An upright wall parts the left bay of a cabinet from the middle one. Heights are from the floor, depths from the front.

1. It stands on a panel at 108 and carries a 9 mm niche floor whose underside is at 1077. It must clear that floor's rails: 46 deep, 1067 to 1086, in front; 30 deep, 1048 to 1086, ending at 394, behind.
2. A solid strip 20 deep covers its front edge. A 3 mm back, glued on at 394, takes its load of 600 N.
3. Left side: shelf pins, 5 across and 7.5 deep, 27 and 386 back; five from 357.5 and five from 677.5, at a 32 pitch.
4. Right side: a 9 mm rack floor, top at 769, from 50 back; 19 mm rails, tops at 769 and 926; a drawer slide centred on 990.5, screwed 66.5, 194.5 and 354.5 back.
5. Door catches on both sides, at 587.5 left and 429 right, each on a 19 mm block held by two screws, 30 apart and 43.2 back.
6. Humidity 35 to 65%; 2,000 a year.

Glued to a back and crossed by floors, this wall must not change its depth. Solid wood 374 deep would move over 4 mm; veneered plywood does not.

It is 15 thick so that no hole comes out on the other side: pin holes go in 9.5, and the rails' dowel holes 12. The rear edge gives the back a glue line of 15 x 940, so 600 N is only 0.04 MPa.

The outline is routed from the sheet. The top stands 4 mm into the niche floor, and the notches for its rails run 4 mm deeper than the rails, so the round inside corners stay clear. A housing 4 deep and 9.2 wide carries the rack floor. Its round front end lies beside the front rail, which hides it.

Pilots for the slide, catches, floor and back are drilled too. The front edge has three 6 mm dowel holes for the strip, bored in a jig.

CAD program (FreeCAD, mm):

```python
"""Left partition. The origin is on the floor at the front, in the plane of the face toward the centre bay."""

import FreeCAD as App
import Part
from FreeCAD import Vector

FRONT, REAR = 0, 1
FIT = 0.2
CORNER_R = 4  # routed inside corners
FLOOR_T = 9
PARTITION_T = 15
BACK_T = 3
DADO_D = 4
PILOT, SCREW_ROOM = 0.7, 0.5  # pilot hole as a share of the screw; room under its tip
HOLE_ROOM = 2  # spare depth for a dowel or pin
DOWEL = (8, 30, 12)
SMALL_DOWEL = (6, 25, 8)
BACK_SCREW = (3, 16)
FLOOR_SCREW = (4, 40)
BLOCK_SCREW = (4, 30)
SLIDE_SCREW = (4, 12)
CATCH_HX = 30
CATCH_ST = 1.2
SLIDE_L = 350
SLIDE_T = 1.2
SLIDE_CX = (37, 165, 325)
SUPPORT_D = 5
SUPPORT_IN = 7.5
HEIGHT = 1397
TOP_T = 25
CLEARANCE, RAIL_H, LIP, NICHE_H, NICHE_D = 70, 38, 19, 248, 394
FLOOR_RAIL_T = 30
NICHE_RAIL_D = 46
CENTRE_RAIL_D = 50
SILL_Z, CASE_H = CLEARANCE + RAIL_H, HEIGHT - TOP_T
NICHE_Z = CASE_H - RAIL_H - NICHE_H
HEAD_Z = NICHE_Z - LIP
PARTITION_TOP = NICHE_Z - FLOOR_T + DADO_D
RACK_Z, DRAWER_Z = 769, 926  # upper faces of the centre rails
FLOOR_SCREW_Y = (90, 205, 320)
LIP_DOWEL_Z, CENTRE_DOWEL_Y = (150, 590, 1030), (10, 32)
BACK_UPRIGHT_Z = range(214, HEAD_Z, 160)
SHELF_Z = 443, 763
SHELF_Y = (22, 391)
SHELF_LIP_D = 10
PIN_PITCH = 32
PIN_HOLES = 5
PIN_Y = SHELF_Y[FRONT] + SHELF_LIP_D / 2, SHELF_Y[REAR] - SHELF_LIP_D / 2
PIN_Z = [z - LIP - SUPPORT_D / 2 for z in SHELF_Z]
PIN_ROW = [z + (k - PIN_HOLES // 2) * PIN_PITCH for z in PIN_Z for k in range(PIN_HOLES)]
GAP = 2
DOOR_T = 20
DOOR_Z = SILL_Z + GAP
TALL, SHORT = HEAD_Z - GAP - DOOR_Z, RACK_Z - LIP - GAP - DOOR_Z
BOX_L = 369
BOX_H = 107
BOX_Z = 9
BLOCK_T = 19
BLOCK_SCREW_Y = 22
CATCH_Y = DOOR_T + CATCH_ST
SLIDE_Y, SLIDE_Z = DOOR_T + (BOX_L - SLIDE_L) / 2, DRAWER_Z + GAP + BOX_Z + BOX_H / 2

X, Y, Z = Vector(1, 0, 0), Vector(0, 1, 0), Vector(0, 0, 1)


def about(size, middle=0):
    return middle - size / 2, middle + size / 2


def bore(points, way, d, depth):
    """Holes that start at the points and go along the vector way."""
    return [Part.makeCylinder(d / 2, depth, point, way) for point in points]


def pilot(points, way, screw, through):
    """Pilot holes for screws that first pass through so much of other pieces."""
    return bore(points, way, round(PILOT * screw[0], 1), screw[1] - through + SCREW_ROOM)


middle, outer = -PARTITION_T / 2, -PARTITION_T

partition = Part.makeBox(
    PARTITION_T, NICHE_D - DOOR_T, PARTITION_TOP - SILL_Z, Vector(outer, DOOR_T, SILL_Z)
)

# notches for the niche rails
for y, depth, height in [(0, NICHE_RAIL_D, LIP), (NICHE_D, FLOOR_RAIL_T, RAIL_H)]:
    notch = Part.makeBox(
        PARTITION_T,
        2 * (depth + CORNER_R),
        2 * height,
        Vector(outer, y - depth - CORNER_R, NICHE_Z - height),
    )
    notch = notch.makeFillet(CORNER_R, [e for e in notch.Edges if e.BoundBox.XLength > PARTITION_T / 2])
    partition = partition.cut(notch)

# housing for the rack floor
housing_r = (FLOOR_T + FIT) / 2
housing_bottom, housing_top = about(FLOOR_T + FIT, RACK_Z - FLOOR_T / 2)
top_start = Vector(0, CENTRE_RAIL_D, housing_top)
bottom_start = Vector(0, CENTRE_RAIL_D, housing_bottom)
front_arc = Part.Arc(top_start, Vector(0, CENTRE_RAIL_D - housing_r, RACK_Z - FLOOR_T / 2), bottom_start)
sides = Part.makePolygon(
    [
        bottom_start,
        Vector(0, NICHE_D + housing_r, housing_bottom),
        Vector(0, NICHE_D + housing_r, housing_top),
        top_start,
    ]
)
housing = Part.Face(Part.Wire([front_arc.toShape()] + sides.Edges)).extrude(X * -DADO_D)

catch_y = CATCH_Y + BLOCK_SCREW_Y
tall_catch = [Vector(outer, catch_y, z) for z in about(CATCH_HX, DOOR_Z + TALL / 2)]
short_catch = [Vector(0, catch_y, z) for z in about(CATCH_HX, DOOR_Z + SHORT / 2)]

holes = (
    bore([Vector(0, CENTRE_DOWEL_Y[1], z - LIP / 2) for z in (RACK_Z, DRAWER_Z)], X * -1, DOWEL[0], DOWEL[2])
    + bore(
        [Vector(middle, DOOR_T, z) for z in LIP_DOWEL_Z],
        Y,
        SMALL_DOWEL[0],
        SMALL_DOWEL[1] + HOLE_ROOM - SMALL_DOWEL[2],
    )
    + bore([Vector(outer, y, z) for y in PIN_Y for z in PIN_ROW], X, SUPPORT_D, SUPPORT_IN + HOLE_ROOM)
    + pilot([Vector(0, SLIDE_Y + y, SLIDE_Z) for y in SLIDE_CX], X * -1, SLIDE_SCREW, SLIDE_T)
    + pilot([Vector(middle, y, SILL_Z) for y in FLOOR_SCREW_Y], Z, FLOOR_SCREW, FLOOR_T)
    + pilot([Vector(middle, NICHE_D, z) for z in BACK_UPRIGHT_Z], Y * -1, BACK_SCREW, BACK_T)
    + pilot(tall_catch, X, BLOCK_SCREW, BLOCK_T)
    + pilot(short_catch, X * -1, BLOCK_SCREW, BLOCK_T)
)

partition = partition.cut([housing] + holes)

result = partition
Part.show(result)
```
